At each corner of a classroom robot car, this piece joins the flat deck to two upright plates that stand 19 mm apart, and it must survive many builds by pupils. From the middle of the gap, the deck, 4 mm thick, has two 3.4 mm holes at 4.5 mm to either side for M3 x 10 screws; each plate, also 4 mm thick, has one 2.85 mm hole, 4 mm below the deck, for an M2.5 x 7 screw. Lifting the car by one corner puts 11 N on the piece, and the year's need is 8,000.

The same screws go in and out for years, so the threads should be metal. An 8 mm square bar of free-cutting steel, sawn to 19 mm, gives all the faces without milling. It is drilled and tapped in a jig, then zinc plated.

Two M3 threads run right through, 9 mm apart. The deck screws reach 6 mm into them, two diameters, which is ample for 11 N. An M2.5 thread enters the centre of each end and opens into the nearer M3 hole. The side screws reach only 3 mm in, and the M3 hole begins at 3.5 mm, so the screws never meet.

The block is symmetrical, so it fits either way up and either end first.

CAD program (CadQuery, mm):

```python
"""Corner block."""

import cadquery as cq

BLOCK = 8
BLOCK_PITCH = 9
FRAME_GAP = 19

block = (
    cq.Workplane("XY")
    .box(BLOCK, FRAME_GAP, BLOCK)
    .faces(">Z")
    .workplane(centerOption="CenterOfBoundBox")
    .rarray(1, BLOCK_PITCH, 1, 2)
    .hole(3)  # tapped M3
)
for end in ("<Y", ">Y"):
    block = (
        block.faces(end)
        .workplane(centerOption="CenterOfBoundBox")
        .hole(2.5, (FRAME_GAP - BLOCK_PITCH) / 2)  # tapped M2.5
    )

result = block
```
